This is the pressure body of a gas chromatograph's heated inlet. Sample vapour and carrier gas pass down a glass liner inside it; surplus gas returns up outside the liner and leaves at the side. It works at 6.9 bar and up to 300 °C, with solvent vapour, and must not leak or react.

Heights from its lower end:
- Liner, 6.3 x 78.5 mm, standing at 0. A 6 x 1.8 mm O-ring seals round it near the top.
- A 9 mm sealing disc is pressed on the lower end by a nut, M10 x 0.75, reaching up to 6.
- Heater block with a 10.1 mm bore, from 33 to 58, held up by an M10 x 0.75 nut from 27 to 32.
- Mounting flange with a 10.2 mm bore, from 59 to 60.5, brazed on.
- Gas tube, 1.6 mm outside, brazed in at 64.
- The inlet's head closes on the top face at 74, with an M22 x 1 nut and a 10 x 1.5 mm face O-ring.

1,500 a year.

Everything but the side port is concentric, so this is a lathe part. Stainless 316 resists the vapours and brazes well. It is turned on a centre because it is slender, then passivated.

A 7 mm bore runs right through and leaves 0.35 mm round the liner for the returning gas. At the top a 9.3 mm recess, 2.3 mm deep, holds the O-ring. Between recess and liner there is 1.5 mm for a 1.8 mm ring, a squeeze of 17%.

One M10 x 0.75 thread, 35 mm long, serves both lower nuts. The fine pitch saves wall: 1.04 mm is left at the root, and 0.69 × 7 / (2 × 1.04) = 2.3 MPa. Above it the plain 10 mm shank fits the heater block closely. The 18 mm body sits on the flange.

The side port is a 1.65 mm socket, 3 mm deep, which locates the tube for brazing. A 1 mm hole leads on to the bore.

CAD program (build123d, mm):

```python
"""Inlet shell."""

from collections import namedtuple
from math import radians, tan
from build123d import *

X = Vector(1, 0, 0)
Z = Vector(0, 0, 1)
CUT = Mode.SUBTRACT
T = 1
T_FRAME = 1.2
BOARD = 25
ROOF = 372
FRAME = ROOF + T + BOARD + T_FRAME
MOUNT = FRAME + BOARD + T
FLANGE_T = 1.5
Step = namedtuple("Step", "d length pitch", defaults=[0])
Hole = namedtuple("Hole", "d depth point pitch", defaults=[180, 0])
Turned = namedtuple("Turned", "steps below above flats", defaults=[(), (), 0])
SHELL = Turned([(10, 35, 0.75), (10, 24 + FLANGE_T), (18, 9 - FLANGE_T), (22, 6, 1)], [], [(7, 77, 140), (9.3, 2.3)])  # for a 6.3 x 78.5 liner
INLET_FOOT = MOUNT - 59
SPLIT = (X, MOUNT + 5)
TUBE_D = 1.6
SOCKET = 3


def rods(d, way, length, points=((0, 0, 0),), mode=Mode.ADD):
    add([Solid.make_cylinder(d / 2, length, Plane(p, z_dir=way)) for p in points], mode=mode)


def drill(d, way, depth, points=((0, 0, 0),)):
    rods(d, way, depth, points, CUT)


def end_break(step):
    """The chamfer on an end: down to the root where a thread starts."""
    return max(0.2, 0.6 * Step(*step).pitch)


def turned(piece):
    """The steps revolved, with broken end edges, less the holes."""
    corners, z = [], 0
    for step in piece.steps:
        corners += [(step[0] / 2, z), (step[0] / 2, z := z + step[1])]
    ((r0, _), *middle, (r1, _)), c0, c1 = corners, end_break(piece.steps[0]), end_break(piece.steps[-1])
    with BuildPart() as part:
        with BuildSketch(Plane.XZ):
            Polygon((0, 0), (r0 - c0, 0), (r0, c0), *dict.fromkeys(middle), (r1, z - c1), (r1 - c1, z), (0, z), align=None)
        revolve(axis=Axis.Z)
        if piece.flats:
            with BuildSketch():
                RegularPolygon(piece.flats / 2, 6, major_radius=False)
            extrude(amount=z, mode=Mode.INTERSECT)
        for start, way, holes in ((0, Z, piece.below), (z, -Z, piece.above)):
            for hole in (Hole(*h) for h in holes):
                if hole.depth:
                    drill(hole.d, way, hole.depth, [(0, 0, start)])
                if hole.point < 180:
                    add(Solid.make_cone(hole.d / 2, 0, hole.d / 2 / tan(radians(hole.point / 2)), Plane(Z * start + way * hole.depth, z_dir=way)), mode=CUT)
    return part.part


def side_port(foot, port, radius):
    """A socket for a gas tube, and its passage to the axis."""
    way, z = port
    mouth = Z * (z - foot) + way * radius
    drill(TUBE_D + 0.05, -way, SOCKET, [mouth])
    drill(1, -way, radius - 0.5, [mouth])


with BuildPart() as part:
    add(turned(SHELL))
    side_port(INLET_FOOT, SPLIT, 9)

result = part.part
```
